Frame the depth camera low on a robot's chest. The frame is seen by every visitor and should stand a little proud of the chest as a soft-edged oval.

Origin: camera centre on the chest's front face. The chest is a 2.7 mm ABS shell that leans about 3°, its top forward, and curves away toward the opening's lower corners, where its outer face lies up to 13.8 mm behind the origin and its inner face nearly 19 mm. The opening is 144.2 × 58.2 mm with 24 mm corner radii, its middle 3 mm above the origin. The camera is 90 × 25 mm with round ends, and its face is 2.6 mm behind the chest's. Its four 8 mm windows lie on its centreline between 34 mm left and 36 mm right. Its cable plugs in from above. The frame must hide the camera's body without cutting into its view.

It carries no load and is not touched in service. 60 a year.

It is a small visible piece with a shaped front and a hollow back, so I sinter it in PA12, paint it and bond it into the opening with 0.1 mm all round.

It stands 5 mm proud with its front edge rounded at 6 mm. Below the camera's middle its rim runs 19 mm back from the chest's face, to take in the shell's whole edge. A rim of 12 mm would be too short at the lower corners: the shell's outer face lies up to 13.8 mm back there, so a gap of up to 1.8 mm would stay open along some 20 mm of each corner, with nothing to bond to. Above, 12 mm is enough and lets the plug pass.

View sets the front. A slot of 84 × 12 mm covers all four windows. A recess 3 mm deep with sloping sides thins the wall round the slot to 2.2 mm. The slot's outer edge then lies about 4.6 mm from the camera, which leaves some 52° of view up and as much down from the middle of a window. At full thickness it would be under 40°. From a window's upper edge only some 23° is left upward, and as much downward from its lower edge. If the camera's view fills its windows and opens wider than that, the slot must be taller. Behind, a 134 × 48 mm pocket leaves room for the camera and its plug.

CAD program (build123d, mm):

```python
"""Camera bezel. The raised oval round the slot.
Drawn where it stands on the robot: the front is -y, z is up, and the camera's centre on the chest's front face lies at (0, -93.65, 943)."""

from build123d import *

X = Vector(1, 0, 0)
SUB = Mode.SUBTRACT
FAR = 400  # reaches through anything


def rod(at, way, d, length):
    return Solid.make_cylinder(d / 2, length, Plane(at, z_dir=way))


def across_y(y):
    """Sketches in x and z; its normal points to the front."""
    return Plane.XZ.offset(-y)


def outline(points, radius=0.0, grow=0.0):
    """A face in the xy plane with rounded corners, grown all round."""
    with BuildSketch(mode=Mode.PRIVATE) as shape:
        Polygon(*points, align=None)
        if radius:
            fillet(shape.vertices(), radius)
        if grow:
            offset(amount=grow)
    return shape.sketch.face()


def prism(face, plane, length):
    return Solid.extrude(plane * face, plane.z_dir * length)


WALL = 2.2
TORSO_WALL = 2.7
CHEST_DEPTH = 103
CHEST_MID_Z = 1130
CHEST_LEAN = 0.05
BACK_DEPTH = 99 + TORSO_WALL


def depth_at(z, way=-1):
    """How far the flat of the chest or the back stands from the middle."""
    return CHEST_DEPTH + CHEST_LEAN * (z - CHEST_MID_Z) if way < 0 else BACK_DEPTH


def side_of(way, at):
    """All that lies beyond the plane through at."""
    return rod(at, way, 12 * FAR, 2 * FAR)


def rounded(w, h, r, x=0, y=0):
    return outline([(x - w / 2, y - h / 2), (x + w / 2, y - h / 2), (x + w / 2, y + h / 2), (x - w / 2, y + h / 2)], r)


SLOT_Z = 943
CAMERA_PROUD = 5
CAMERA_BEZEL = (144, 58, 24)
CAMERA_SLOT = (84, 12)
CAMERA_RIM = (12, 19)  # how far it runs back from the chest's face, above and below the camera's middle
CHEST_PLANE = Plane(Plane((0, -CHEST_DEPTH, CHEST_MID_Z), x_dir=X, z_dir=(0, -1, -CHEST_LEAN)).location * Pos(0, -CHEST_MID_Z, 0))


def camera_outline(grow=0.0):
    w, h, r = CAMERA_BEZEL
    return rounded(w + 2 * grow, h + 2 * grow, r + grow, 0, SLOT_Z + 3)


with BuildPart() as bezel:
    upper, lower = (across_y(back - depth_at(SLOT_Z)) for back in CAMERA_RIM)
    add(prism(camera_outline(), lower, 40))
    add(prism(rounded(160, 80, 0, 0, SLOT_Z + 40), upper, -10), mode=SUB)  # the plug passes here
    add(side_of(CHEST_PLANE.z_dir, CHEST_PLANE.offset(CAMERA_PROUD).origin), mode=SUB)
    fillet(bezel.faces().sort_by(Axis.Y)[0].edges(), 6)
    with BuildSketch(CHEST_PLANE.offset(CAMERA_PROUD)):
        add(rounded(106, 36, 15, 0, SLOT_Z + 2))
    extrude(amount=-3, taper=50, mode=SUB)
    add(prism(camera_outline(-5), CHEST_PLANE.offset(CAMERA_PROUD - 3 - WALL), -20), mode=SUB)
    add(prism(rounded(*CAMERA_SLOT, 5.9, 0, SLOT_Z), CHEST_PLANE.offset(9), -20), mode=SUB)

result = bezel.part
```
